The outer half of a toy robot's right upper arm joins an inner half at the arm's mid-plane, and is posed by hand at both ends. At the top it turns from 5° to 50° on a fore-and-aft post inside the shoulder cap, 4.6 mm in front and 7.4 mm behind, between a face 7.4 mm in front of the arm's axis and a friction ring behind. The elbow axis lies 29.3 mm below, square to the mid-plane; the forearm's round tongue there is 15 mm across, reaches 6.3 mm out from the mid-plane, has a 5 mm hole and bends 90°, and a friction ring on the far side presses it this way. The inner half brings screw posts at the elbow and 8.2 mm under the shoulder pivot, the latter to be met 1.5 mm beyond the mid-plane; a child may push 10 N at the hand, 85 mm from the shoulder, and 200,000 a year are made.

Two axes at right angles have to fit in 30 mm, and only the elbow's lies along the mould's opening. I split the shoulder barrel along its axis, so this half has half of a stepped bore, 5 mm and 7.9 mm wide, and the inner half closes it round the post. The barrel is 14.8 mm long and fills the space between face and ring.

A hollow neck with 1.8 mm walls runs down to a wider cuff and one round ear, 15.5 mm across. The ear's inside lies at 6.3 mm with no gap, because the ring needs a firm face to press the tongue against; that contact gives part of the friction.

The elbow's boss, 4.6 mm, passes through the tongue and takes the screw, so pivot and fastening are one. A second boss under the barrel crosses the mid-plane by 1.5 mm to meet its post and keeps the barrel from opening. ABS in a two-plate mould does all this without slides. A solid ear would be 5.4 to 6.3 mm thick, and a cuff hollowed 2 mm less deep, and not into its rear corner, would be about 4 mm thick in its roof and that corner, beside 1.8 mm walls: both would show sink marks, and the ear would take several times as long to cool. So the ear has a ring-shaped recess round its boss, sunk from the tongue's side, 11.8 mm across and 3.6 mm deep, with the pilot hole run on to the same depth, and the tongue bears on the rim. That leaves 1.8 mm under the ear's dish and 2.7 mm under its narrow raised edge, where a faint mark may still show.

The cuff's hollow leaves a roof of 2 mm and fills the rear corner, its sides 1.8 mm from the outside and from the ear's recess. Toward the elbow it opens into the tongue's room, because a 1.8 mm wall between the two would leave nearly 4 mm of solid plastic beside the recess.

The part in CadQuery (millimetres):

```python
"""Right upper arm outer. Origin at the shoulder pivot, on the mid-plane; X runs backward, Y up the arm. Drawn outward along +Z, then mirrored, so the finished half lies toward -Z."""

import math
import cadquery as cq

WALL = 1.8
DRAFT = 1.5
CORE_DRAFT = 0.7
REACH = 60  # further than any shell is deep
PILOT_D, SHORT_PILOT = 1.8, 6.2
BOSS_D, TOWER_D = 4.6, 7.4
ROUND = [(0, 0.27), (0.134, 0.73), (0.366, 1)]
UPPER_ARM_L = 29.3
BARREL_HALF = 7.4
ELBOW_HALF = 6.3
BARREL_ROWS = [(-BARREL_HALF, -9.6, 8.6, 9.6), (0, -10, 9, 10), (BARREL_HALF, -9.6, 8.6, 9.6)]  # along, bottom, top, outer
ARM_NECK_ROWS = [(-19.5, -7.8, 7.8, 7.6), (-13, -7, 7, 6.8), (-4, -6.9, 6.9, 6.6)]
CUFF, CUFF_HALF = [(-11.5, -18.8, 1.5), (-7.5, -15, 2), (7, -15, 2), (11.5, -20, 3), (11.5, -27.4, 1), (7, -26.3), (-7.5, -22.6, 2)], 11.4
ARM_SCREW, ARM_JOINT = (0, -8.2), 1.5  # under the pivot, where the cap hides it; boss and tower meet inside the inner half
ELBOW_EAR_D, ELBOW_EAR, ELBOW_TONGUE_D = 15.5, 12.6, 15
EAR_RECESS_D, EAR_RECESS = 11.8, 3.6  # cores the outer ear from the tongue's side; the tongue bears on the rim


def slope(degrees):
    return math.tan(math.radians(degrees))


def left_and_right(shape):
    """A section's shape from its first half."""
    return shape + [(1 - share, *rest) for share, *rest in shape[::-1]]


def contour(outline, z=0, inset=0):
    """The outline as a wire at height z, each side moved in by inset."""
    points = [cq.Vector(x, y, z) for x, y, *_ in outline]
    hand = math.copysign(1, sum(a.cross(b).z for a, b in zip(points, points[1:] + points[:1])))
    ways = [(b - a).normalized() for a, b in zip(points, points[1:] + points[:1])]
    turns = [math.atan2(ways[k - 1].cross(way).z, ways[k - 1].dot(way)) for k, way in enumerate(ways)]
    points = [p + (cq.Vector(-way.y, way.x, 0) + way * math.tan(turn / 2)) * (hand * inset) for p, way, turn in zip(points, ways, turns)]
    sides = [(b - a).Length for a, b in zip(points, points[1:] + points[:1])]
    radii = [max(c[2] - inset * hand * math.copysign(1, turn), 0.25) if c[2:] and c[2] else 0 for c, turn in zip(outline, turns)]
    wants = [r * abs(math.tan(turn / 2)) for r, turn in zip(radii, turns)]
    shares = [min(1, 0.94 * side / (want + after + 1e-9)) for side, want, after in zip(sides, wants, wants[1:] + wants[:1])]
    backs = [want * min(shares[k - 1], shares[k]) for k, want in enumerate(wants)]
    edges = []
    for k, (p, way, back) in enumerate(zip(points, ways, backs)):
        after = (k + 1) % len(points)
        if back:
            edges.append(cq.Edge.makeTangentArc(p - ways[k - 1] * back, ways[k - 1], p + way * back))
        edges.append(cq.Edge.makeLine(p + way * back, points[after] - way * backs[after]))
    return cq.Wire.assembleEdges(edges)


def pad(outline, *levels):
    """A solid that rises through the levels (height, inset) of one outline."""
    return cq.Workplane(obj=cq.Solid.makeLoft([contour(outline, z, inset) for z, inset in levels], True))


def turned(profile, at=(0, 0, 0)):
    """A solid of revolution through the profile (radius, height), closed along its axis."""
    corners = [(0, profile[0][1])] * bool(profile[0][0]) + list(profile) + [(0, profile[-1][1])] * bool(profile[-1][0])
    section = contour(corners).moved(cq.Location(cq.Plane.XZ().rotated((0, 37, 0))))
    solid = cq.Solid.revolve(section, [], 360, cq.Vector(0, 0, 0), cq.Vector(0, 0, 1))
    return cq.Workplane(obj=solid).translate(at)


def peg(at, d, z0, z1, draft=CORE_DRAFT):
    """A round of diameter d at z0 that narrows upward by the draft."""
    return turned([(d / 2, z0), (d / 2 - (z1 - z0) * slope(draft), z1)], (*at, 0))


def blend(rows, count):
    """Rows at even steps on curves that pass through the given ones and never overshoot them."""
    steps = [math.hypot(b[0] - a[0], max(abs(v - u) for u, v in zip(a[1:], b[1:]))) for a, b in zip(rows, rows[1:])]
    rates = [[(v - u) / h for u, v in zip(a, b)] for a, b, h in zip(rows, rows[1:], steps)]
    leans = [rates[0], *([2 * p * q / (p + q) if p * q > 0 else 0 for p, q in zip(a, b)] for a, b in zip(rates, rates[1:])), rates[-1]]
    runs, out = [sum(steps[:k]) for k in range(len(steps) + 1)], []
    for i in range(count):
        s = i * runs[-1] / (count - 1)
        k = min(sum(run <= s for run in runs) - 1, len(steps) - 1)
        t, h = (s - runs[k]) / steps[k], steps[k]
        out.append([(1 + 2 * t) * (1 - t) ** 2 * a + t * (1 - t) ** 2 * h * p + t * t * (3 - 2 * t) * b + t * t * (t - 1) * h * q
                    for a, b, p, q in zip(rows[k], rows[k + 1], leans[k], leans[k + 1])])
    return out


def sunk(rows, inset):
    """The rows of the surface that lies inset under the given one (over it, if negative)."""
    fine = blend(rows, 61)
    first, last, out = rows[0][0] + inset, rows[-1][0] - inset, []
    for a, row, b in zip(fine[:1] + fine, fine, fine[1:] + fine[-1:]):
        steep = [min(math.hypot(1, (b[i] - a[i]) / (b[0] - a[0])), 3) for i in (1, 2, 3)]
        out.append([row[0], row[1] + inset * steep[0], row[2] - inset * steep[1], row[3] - inset * steep[2]])
    kept = [row for row in out[::3] if first + 0.05 < row[0] < last - 0.05]
    for place in (first, last):
        k = min(max(sum(row[0] <= place for row in out), 1), len(out) - 1)
        share = min(max((place - out[k - 1][0]) / (out[k][0] - out[k - 1][0]), 0), 1)
        kept.append([place, *(u + (v - u) * share for u, v in zip(out[k - 1][1:], out[k][1:]))])
    return sorted(kept)


def arch(corners):
    """A smooth curve that touches the middle of each inner side of the open polygon and runs out along its end sides."""
    sides = list(zip(corners, corners[1:]))
    points = [corners[0], *((a + b) * 0.5 for a, b in sides[1:-1]), corners[-1]]
    tangents = [b - a for a, b in sides]
    tangents[0], tangents[-1] = tangents[0] * 2, tangents[-1] * 2
    return cq.Edge.makeSpline(points, tangents=tangents, parameters=[float(k) for k in range(len(points))], scale=False)


def limb(rows, shape, inset=0, along="y", below=1.0, count=12):
    """Half of a sculpted body, lofted through its rows along X or Y, with draft on its sides and ends. It reaches a little below the parting."""
    rows, wires = blend(sunk(rows, inset) if inset else rows, count), []
    below += 0.5 * inset + 0.3 * abs(inset)
    for k, (place, u0, u1, high) in enumerate(rows):
        def spot(share, z):
            u = u0 + (u1 - u0) * share + (1 - 2 * share) * z * slope(DRAFT)
            t = place + (1 - 2 * k / (count - 1)) * z * slope(DRAFT)
            return cq.Vector(u, t, z) if along == "y" else cq.Vector(t, u, z)
        corners = [spot(0, -below), *(spot(share, high * rise) for share, rise in shape), spot(1, -below)]
        wires.append(cq.Wire.assembleEdges([arch(corners), cq.Edge.makeLine(corners[-1], corners[0])]))
    return cq.Workplane(obj=cq.Solid.makeLoft(wires))


def under_parting(z=0):
    return cq.Workplane("XY").box(600, 700, 80, centered=False).translate((-300, -300, z - 80))


def bore(at, d, z, depth):
    """A drafted hole with a lead-in that goes up from height z."""
    return turned([(d / 2 + 0.35, z - 0.1), (d / 2, z + 0.25), (d / 2 - depth * slope(0.55), z + depth)], (*at, 0))


def boss(at, z, depth):
    """A screw boss that hangs from a shell down to height z, with its pilot hole; left standing in the inside."""
    return peg(at, BOSS_D, z, REACH, -0.55).cut(bore(at, PILOT_D, z, depth))


def stock(at, z):
    """Material for a boss or tower that reaches past the parting, down to height z; added to the outside."""
    return peg(at, TOWER_D + 2, z - 2, -0.2, 0)


def ear(at, d, z0, z1, dish_d, dish):
    """A round ear with a bevelled rim and a dished face."""
    return turned([(d / 2, z0), (d / 2 - 0.2, z1 - 1.9, 1), (d / 2 - 1.4, z1, 0.6), (dish_d / 2, z1, 0.4), (dish_d / 2 - 0.4, z1 - dish)], (*at, 0))


# Barrel, neck, cuff and one ear of the elbow; one screw closes it under the barrel and one through the elbow.
elbow, section = (0, -UPPER_ARM_L), left_and_right(ROUND)

outside = (
    limb(BARREL_ROWS, section, along="x", count=5)
    .union(limb(ARM_NECK_ROWS, section, below=0.8, count=7))
    .union(pad(CUFF, (-0.6, 0), (CUFF_HALF - 4, 0.4), (CUFF_HALF - 1.2, 1.5), (CUFF_HALF, 2.6)))
    .union(ear(elbow, ELBOW_EAR_D, ELBOW_HALF - 1, ELBOW_EAR, 9.6, 0.9))
    .union(peg(elbow, TOWER_D + 1.5, -2, ELBOW_HALF, 0))
    .union(stock(ARM_SCREW, -ARM_JOINT))
)

# the cuff's hollow opens into the tongue's room, and leaves a wall round the ear's recess
ear_wall = peg(elbow, EAR_RECESS_D + 2 * WALL, ELBOW_HALF - 2, REACH, -CORE_DRAFT)
cuff_hollow = pad(CUFF, (-1, WALL), (CUFF_HALF - 4, WALL + 0.5), (CUFF_HALF - 2, WALL + 1.5)).cut(ear_wall)
pivot_room = turned(
    [(BOSS_D / 2 + 0.2, -BARREL_HALF - 1), (BOSS_D / 2 + 0.2, 0), (TOWER_D / 2 + 0.25, 0.5), (TOWER_D / 2 + 0.25, BARREL_HALF + 1)]
).rotate((0, 0, 0), (1, 0, 1), 180)  # lies along X

inside = (
    under_parting()
    .union(limb(BARREL_ROWS, section, WALL, "x", count=5))
    .union(limb(ARM_NECK_ROWS, section, WALL, below=0.8, count=7))
    .union(cuff_hollow)
    .union(pivot_room)
    .union(peg(elbow, ELBOW_TONGUE_D + 1.2, -1, ELBOW_HALF))
    .union(peg(elbow, EAR_RECESS_D, ELBOW_HALF - 0.5, ELBOW_HALF + EAR_RECESS))
    .cut(peg(elbow, BOSS_D, 0, REACH, -0.55))
    .cut(boss(ARM_SCREW, -ARM_JOINT, SHORT_PILOT))
    .union(bore(elbow, PILOT_D, 0, ELBOW_HALF + EAR_RECESS))  # as deep as the recess, so that the boss has no solid root
)

result = outside.cut(inside).mirror("XY")
```
